A toy drone shows its tail by a light at each rear corner of the body. This piece covers one lamp and spreads its light.
- Datum: the middle of the piece's back plane; height is measured outward from it.
- Opening in the body: 5.1 mm high and at least 8.1 mm wide. Its inner end runs into the battery's doorway, and the battery slides past 4.6 mm from the middle.
- The body's skin lies 2.2 mm above the back plane at the opening's inner end and about 0.9 mm near the outer end.
- Lamp: 3 mm diameter, pointing outward, 1.3 mm from the middle toward the inner end. It may enter by about 1.2 mm.
- Fixing: the lamp is glued into the piece, and the piece to the lower half of the body before the upper half closes over it.
- The light must be seen from behind and from the side, without a bright spot.
- The same piece should serve both corners, which are mirror images.
- It must bear knocks in a 1 m drop.
- 200,000 a year.

Light has to leave sideways as well as rearward, so the block stands proud of the skin. Its face slopes from 3.3 mm at the inner end to 1.5 mm at the outer, following the body's corner about 1 mm outside it.

Milky polycarbonate diffuses the lamp and takes knocks; acrylic would be clearer but more brittle. Moulding suits 200,000 a year, and the 0.7° draft runs outward from the back.

The block is 8 x 5 mm, which leaves 0.05 mm above and below, and 0.6 mm to the battery. Its plain sides would let it slide out, so the glue alone holds it. A 3.1 mm socket, 1.2 mm deep, takes the lamp and leaves at least 1.1 mm of diffusing plastic over it.

Top and bottom are alike. Turned half round, the piece fits the other corner, so one mould serves both.

The model, in CadQuery:

```python
"""Tail lens."""

import cadquery as cq

DRAFT = 0.7
TAIL_LENS = dict(width=8, long=3.3, short=1.5, lamp=-1.3, socket=1.2)
CORNER_LENS_H = 5
EMITTER_D = 3

lens = TAIL_LENS

half = lens["width"] / 2
outline = cq.Sketch().rect(lens["width"], CORNER_LENS_H).vertices().fillet(0.5)
slant = (
    cq.Workplane("XZ")
    .polyline([
        (-half, lens["long"]),
        (half, lens["short"]),
        (half, lens["long"] + 2),
        (-half, lens["long"] + 2),
    ])
    .close()
    .extrude(CORNER_LENS_H, both=True)
)
block = (
    cq.Workplane("XY")
    .placeSketch(outline)
    .extrude(lens["long"] + 1, taper=DRAFT)
    .cut(slant)
    .moveTo(lens["lamp"], 0)
    .circle((EMITTER_D + 0.1) / 2)
    .cutBlind(lens["socket"])
)

result = block
```
